Please design the cylinder body of an air gripper; it is also the frame. Measure x from its rear face.

- Piston group: 20 mm bore, 17 mm long, rear end at x = 16.5, stroke 15; its seal's groove lies 2.5 to 5 mm ahead of that end.
- Rear plug: 20.9 mm, inner face at 13, O-ring 18 × 1.5, circlip DIN 472 size 21.
- Rod: 8 mm, in a bush 8 × 11 × 12, with a wiper seal 8 × 12 × 3 ahead of it.
- Two side plates, 36 wide and 20 apart, from x = 63.3; M4 screws at x = 69, 16 apart.
- Links come back to x = 74.
- Customer: M4 on both broad faces, 30 × 16, rear pair at 23.5; two M4 in the rear face, 28 apart; M5 ports on one narrow side; 4 mm round switches along the bore.

Air is 0.7 MPa at most, and the plates pull with 220 N. Make 5,000 a year.

Switch slots run the whole length, so an extrusion gives them free. 6063-T6 extrudes well, and the stress is low: 0.7 × 10.5 / 1.5 = 4.9 MPa in the thinnest wall that holds air, 1.5 mm beside the 21 mm plug seat. The section is 36 × 24 mm, as wide as the plates.

The body ends at 73 mm, 1 mm short of the links. Its last 10 mm are milled to 20 mm thick as the plates' seat. The front wall is integral, so bore, plug seat and bush seat are cut from the rear in one set-up and share an axis. The rod seal has its own groove in the nose, where it can be reached from the front.

Ramps of 30 degrees lead the O-ring in at the mouth and past the circlip groove. The ports sit at 15 and 47 mm, beyond both ends of the piston's seal travel. The rear drilling opens into a notch 0.45 mm deep, which keeps its edge off the seal. Spotfaces give the plate screws' taps a flat start beside the slots.

The part in FreeCAD (millimetres):

```python
"""Body."""

import math
import FreeCAD as App
import Part
from FreeCAD import Vector

M4, M4_PITCH, M4_CORE = 4, 0.7, 3.3
M5, M5_PITCH, M5_CORE = 5, 0.8, 4.2
DRILL_POINT = 140
TAP_LEAD, TAP_ROOM = 1.5, 1.5  # pitches: the lead of a bottoming tap (form E) beyond the full thread, and the drilled hole beyond its tip
LEAD_IN = 0.3
SEAL_RAMP = 30  # degrees off the axis, where a seal passes
BODY_W, BODY_T, BODY_L, BODY_CORNER = 36, 24, 73, 0.4
SHOULDER_X, NOSE_T = 63, 20
SLOT_Y, SLOT_D, SLOT_MOUTH, SLOT_SINK = 10.5, 4.1, 3.2, 2  # C-slots for 4 mm round cylinder switches
MOUNT_XS, MOUNT_Y, MOUNT_MOUTH = (23.5, 39.5), 15, 5  # M4 on 30 x 16, for the picker's wrist bracket
MOUNT_THREAD = 8
REAR_HOLE_Y, REAR_MOUTH = 14, 4.4  # M4, 28 apart, for end mounting
REAR_THREAD = 6
PORT_XS, PORT_MOUTH = (15, 47), 5.2  # M5 x 0.8 air ports: the rear one shuts, the front one opens
PORT_THREAD, ORIFICE_D = 4.5, 1.5  # full thread, for a fitting's stud of up to 4 mm
NOTCH_D, NOTCH_DEPTH, NOTCH_END_X = 12.7, 0.45, 16.3  # the rear air way opens into a notch in the bore, so the piston seal passes clear of its edge
FIX_X, FIX_Y = 69, 8
SPOTFACE_D, SPOTFACE_DEPTH = 5.5, 2.2  # a flat start for the tap beside the slot
BORE_D, CYLINDER_STROKE = 20, 15  # of the bare cylinder: the jaws meet after 11.1, so the piston never bottoms while they grip
MOUTH_D = 21
MOUTH_DEPTH = 12
CLIP_X, CLIP_GROOVE_D, CLIP_GROOVE_W = 2.2, 22, 1.1  # groove to DIN 472, size 21
RING_LEAD_D = 21.8  # ramps for the cap's O-ring, at the mouth and on the unloaded side of the circlip groove
ROD_HOLE_D = 9.5  # lets the folded rod seal in, and a drift for a worn bush
CAP_STOP_X = 13
PISTON_L = 7.4
MAGNET_L = 4
MAGNET_PLAY = 0.1
HOLDER_L = 5.5
HOLDER_SEAT = 1.5
BUMPER_L = 3.5
BUSH_D = 11
BUSH_L = 12
GLAND_X, GLAND_D, GLAND_W, GLAND_WALL = 63, 12, 3.5, 1.5  # groove for an 8 x 12 x 3 rod seal, ahead of the bush
RAMP_L = (MOUTH_D - BORE_D) / 2 / math.tan(math.radians(SEAL_RAMP))
RING_LEAD_L = (RING_LEAD_D - MOUTH_D) / 2 / math.tan(math.radians(SEAL_RAMP))
NOTCH_Y = (NOTCH_D - BORE_D) / 2 - NOTCH_DEPTH
PISTON_HUB_L = PISTON_L + MAGNET_L + MAGNET_PLAY + HOLDER_SEAT
STACK_L = PISTON_HUB_L - HOLDER_SEAT + HOLDER_L
PISTON_HOME_X = CAP_STOP_X + BUMPER_L
BORE_END_X = PISTON_HOME_X + STACK_L + CYLINDER_STROKE
BUSH_X = GLAND_X - GLAND_WALL - BUSH_L
MOUNT_HOLES = [(x, side * MOUNT_Y) for side in (1, -1) for x in MOUNT_XS]
FIX_HOLES = [(FIX_X, FIX_Y), (FIX_X, -FIX_Y)]

ORIGIN = Vector(0, 0, 0)
X_AXIS, Y_AXIS, Z_AXIS = Vector(1, 0, 0), Vector(0, 1, 0), Vector(0, 0, 1)


def round_shape(steps):
    """A round cutter or ring about z, from its (diameter, height) corners."""
    points = [Vector(d / 2, 0, h) for d, h in steps]
    section = Part.Face(Part.makePolygon(points + points[:1]))
    return section.revolve(ORIGIN, Z_AXIS, 360)


def point_length(d):
    return d / 2 / math.tan(math.radians(DRILL_POINT / 2))


def groove(surface, d, at, width):
    return [(surface, at), (d, at), (d, at + width), (surface, at + width)]


def tap_depth(thread, pitch):
    """How deep the tap's tip goes to leave so much full thread."""
    return thread + TAP_LEAD * pitch


def drill_depth(thread, pitch):
    return tap_depth(thread, pitch) + TAP_ROOM * pitch


def tapped_hole(d, pitch, core, mouth, thread, flat=False):
    """Countersink, full thread, the tap's lead, and the tap drill with a pointed or flat end, from z = 0 down."""
    tap, drill = tap_depth(thread, pitch), drill_depth(thread, pitch)
    point = 0 if flat else point_length(core)
    return round_shape([(0, 0), (mouth, 0), (d, (d - mouth) / 2), (d, -tap), (core, -tap), (core, -drill), (0, -drill - point)])


def extruded_body():
    """The extruded section, along x."""
    block = Part.makeBox(BODY_L, BODY_W, BODY_T, Vector(0, -BODY_W / 2, -BODY_T / 2))
    corners = [e for e in block.Edges if abs(e.Length - BODY_L) < 1e-6]
    block = block.makeFillet(BODY_CORNER, corners)
    for y in (-SLOT_Y, SLOT_Y):
        for side in (1, -1):
            z = side * (BODY_T / 2 - SLOT_SINK)
            block = block.cut(Part.makeCylinder(SLOT_D / 2, BODY_L, Vector(0, y, z), X_AXIS))
            low = side * BODY_T / 2 - SLOT_SINK
            block = block.cut(Part.makeBox(BODY_L, SLOT_MOUTH, 2 * SLOT_SINK, Vector(0, y - SLOT_MOUTH / 2, low)))
    return block


bore = round_shape([
    (0, 0), (RING_LEAD_D, 0), (MOUTH_D, RING_LEAD_L), *groove(MOUTH_D, CLIP_GROOVE_D, CLIP_X, CLIP_GROOVE_W)[:-1],  # mouth and circlip groove
    (RING_LEAD_D, CLIP_X + CLIP_GROOVE_W), (MOUTH_D, CLIP_X + CLIP_GROOVE_W + RING_LEAD_L),  # ramp out of the groove
    (MOUTH_D, MOUTH_DEPTH), (BORE_D, MOUTH_DEPTH + RAMP_L), (BORE_D, BORE_END_X),  # cap seat and cylinder
    (BUSH_D + 2 * LEAD_IN, BORE_END_X), (BUSH_D, BORE_END_X + LEAD_IN), (BUSH_D, BUSH_X + BUSH_L),  # bush seat
    (ROD_HOLE_D, BUSH_X + BUSH_L), *groove(ROD_HOLE_D, GLAND_D, GLAND_X, GLAND_W),  # rod seal's groove
    (ROD_HOLE_D, BODY_L - LEAD_IN), (ROD_HOLE_D + 2 * LEAD_IN, BODY_L), (0, BODY_L)])
notch = round_shape([(0, MOUTH_DEPTH), (NOTCH_D, MOUTH_DEPTH), (NOTCH_D, NOTCH_END_X), (0, NOTCH_END_X + NOTCH_D / 2 / math.tan(math.radians(SEAL_RAMP)))])
mount_hole = tapped_hole(M4, M4_PITCH, M4_CORE, MOUNT_MOUTH, MOUNT_THREAD)
rear_hole = tapped_hole(M4, M4_PITCH, M4_CORE, REAR_MOUTH, REAR_THREAD)
port = tapped_hole(M5, M5_PITCH, M5_CORE, PORT_MOUTH, PORT_THREAD, flat=True)

body = extruded_body()
body = body.cut(bore.rotated(ORIGIN, Y_AXIS, 90))
body = body.cut(notch.rotated(ORIGIN, Y_AXIS, 90).translated(Vector(0, NOTCH_Y, 0)))
for x, y in MOUNT_HOLES:
    body = body.cut(Part.makeCylinder(M4_CORE / 2, BODY_T, Vector(x, y, -BODY_T / 2)))
for side in (1, -1):
    # plate seat
    low = NOSE_T / 2 if side == 1 else -NOSE_T / 2 - BODY_T
    body = body.cut(Part.makeBox(BODY_L - SHOULDER_X, BODY_W, BODY_T, Vector(SHOULDER_X, -BODY_W / 2, low)))
    for x, y in FIX_HOLES:
        floor = Vector(x, y, side * (NOSE_T / 2 - SPOTFACE_DEPTH))
        body = body.cut(Part.makeCylinder(SPOTFACE_D / 2, 2 * SPOTFACE_DEPTH, floor, Vector(0, 0, side)))
    turn = 0 if side == 1 else 180
    for x, y in MOUNT_HOLES:
        body = body.cut(mount_hole.rotated(ORIGIN, X_AXIS, turn).translated(Vector(x, y, side * BODY_T / 2)))
for x, y in FIX_HOLES:
    body = body.cut(Part.makeCylinder(M4 / 2, NOSE_T, Vector(x, y, -NOSE_T / 2)))
for side in (1, -1):
    body = body.cut(rear_hole.rotated(ORIGIN, Y_AXIS, -90).translated(Vector(0, side * REAR_HOLE_Y, 0)))
for x in PORT_XS:
    mouth = Vector(x, -BODY_W / 2, 0)
    body = body.cut(port.rotated(ORIGIN, X_AXIS, 90).translated(mouth))
    body = body.cut(Part.makeCylinder(ORIFICE_D / 2, BODY_W / 2, mouth, Y_AXIS))

result = body.removeSplitter()
Part.show(result)
```
